Two of these, closed round a softener's neck, hold the valve down on its resin vessel. Datum: the plane where the two flanges meet, on the neck's axis.

- Flanges: 104 mm across, each 3.7 mm thick at the edge; their outer faces slope 8°, thicker inward. Below them the neck is 86 mm across, above them the valve 82 mm.
- Separating force: 4.4 kN, held for years, in water-warm air up to 40 °C.
- A key on the upper flange, 1.7 mm wide, from 44.6 to 47 mm radius and up to z 9, stands at the rear where the halves meet. It must stop them turning.
- At each meeting line a clip slides on radially. Its eye is 8.4 × 14.8 mm, from 58 to 66 mm radius; two spring barbs, 6 mm apart, rest at 77 mm radius. It must pull off by hand.
- Room: z −20 to 25, 110 mm radius.
- 120,000 a year.

The load is steady, so creep counts. PP with 30% glass is stiff and moulds in one shot, parted at mid-height, with a slide for the groove.

The groove follows the flanges' 8° with 0.15 mm of play a flank. At that slope 4.4 kN spreads the halves with only 2 × 4,400 × tan 8° / 2π = 197 N at each joint, counting both flanges, so light clips are enough. The lips carry the real load: 14.6 N per mm at about 5 mm from a 5.3 mm root, or some 16 MPa before the ribs help. Fifteen ribs, 3 mm thick and 26 mm high, stiffen lips and back without a thick lump.

Each end has an ear 4 mm thick and 14 mm high, so a pair fills the clip's eye. Its tip slopes 15° to spread the barbs. A hollow at 77 mm radius holds them, with an outer flank of about 33° that lets the clip pull off. A 1 mm notch at each end of the upper lip makes half the slot for the key.

CAD program (FreeCAD, mm):

```python
"""Clamp half. A ribbed channel. Each ear has a lead-in of 15 degrees, and a groove for its clip's finger with a way out of about 33."""

import math
import FreeCAD as App
import Part
from FreeCAD import Vector

DRAFT = 0.6
FAR = 400
FLANGE_D = 104
FLANGE_T = 3.7
FLANGE_SLOPE = 8
CLAMP_BORE, CLAMP_GROOVE_R, CLAMP_R, CLAMP_H, CLAMP_PLAY, KEY_W, KEY_R = 88, 53, 57.5, 20, 0.15, 2, 47
FIN_R, FIN_H, FIN_T, FINS = 63.5, 26, 3, 15  # ribs round each half of the clamp
EAR_T = 4
EAR_H = 14
EAR_L = 26
EYE_L = 8
FINGER_L = 11
FINGER_BARB = 1

O, Y, Z = Vector(0, 0, 0), Vector(0, 1, 0), Vector(0, 0, 1)


def tan(angle):
    return math.tan(math.radians(angle))


def polygon(points):
    return Part.Face(Part.makePolygon(points + points[:1]))


def turned(*outline):
    """A solid of revolution about z, from (radius, height) points. Its seam is at -x, in the half that is cut away."""
    return polygon([Vector(-r, 0, z) for r, z in outline]).revolve(O, Z, 360)


def drafted(outline, height):
    """A prism up from z = 0 that narrows by DRAFT, from counterclockwise (x, y) points."""
    base = [Vector(x, y, 0) for x, y in outline]
    top = []
    for i, point in enumerate(base):
        before = (point - base[i - 1]).normalize()
        after = (base[(i + 1) % len(base)] - point).normalize()
        inward = Z.cross(before + after) * (1 / (1 + before.dot(after)))
        top.append(point + inward * (height * tan(DRAFT)) + Z * height)
    sides = [polygon([base[i - 1], base[i], top[i], top[i - 1]]) for i in range(len(base))]
    return Part.makeSolid(Part.makeShell([polygon(base), polygon(top)] + sides))


def flange_z(r):
    return FLANGE_T + (FLANGE_D / 2 - r) * tan(FLANGE_SLOPE)


def clamp_room():
    """The clamp's bore, and its groove, which has play on the two flanges."""
    r, lip, root = CLAMP_BORE / 2, flange_z(CLAMP_BORE / 2) + CLAMP_PLAY, flange_z(CLAMP_GROOVE_R) + CLAMP_PLAY
    room = turned(
        (0, FIN_H), (r, FIN_H), (r, lip), (CLAMP_GROOVE_R, root), (CLAMP_GROOVE_R, -root), (r, -lip), (r, -FIN_H), (0, -FIN_H)
    )
    corners = [
        e for e in room.Edges
        if e.Curve.TypeId == "Part::GeomCircle" and abs(e.Curve.Radius - CLAMP_GROOVE_R) < 1e-5
    ]
    return room.makeFillet(1, corners)


groove, tip, low = CLAMP_R + 0.5 + EYE_L + FINGER_L, CLAMP_R + EAR_L, EAR_T - FINGER_BARB - 0.1

clamp = turned((40, 0), (CLAMP_R, 0), (CLAMP_R - 0.2, CLAMP_H / 2 - 1.5), (40, CLAMP_H / 2 + 0.5))

fin = turned(
    (40, 0), (FIN_R, 0), (FIN_R - 0.2, FIN_H / 2 - 5), (FIN_R - 5, FIN_H / 2), (CLAMP_GROOVE_R - 1, FIN_H / 2), (40, CLAMP_H / 2)
).common(drafted([(0, -FIN_T / 2), (FAR, -FIN_T / 2), (FAR, FIN_T / 2), (0, FIN_T / 2)], FIN_H))
for i in range(FINS):
    clamp = clamp.fuse(fin.rotated(O, Z, -77 + i * 154 / (FINS - 1)))

ear = drafted(
    [(0, CLAMP_R - 3), (EAR_T, CLAMP_R - 3), (EAR_T, groove - 3.4), (low, groove - 0.5), (low, groove + 0.5), (EAR_T, groove + 2.2), (EAR_T, tip - 4), (low, tip), (0, tip)],
    EAR_H / 2,
)
clamp = clamp.fuse(ear).fuse(ear.mirror(O, Y))

clamp = (
    clamp.fuse(clamp.mirror(O, Z))
    .cut(clamp_room())
    .cut(Part.makeBox(KEY_W, 2 * KEY_R + 1, CLAMP_H, Vector(-KEY_W / 2, -KEY_R - 0.5, 0)))
    .common(Part.makeBox(FAR, FAR, FAR, Vector(0, -FAR / 2, -FAR / 2)))
    .removeSplitter()
)

result = clamp
Part.show(result)
```
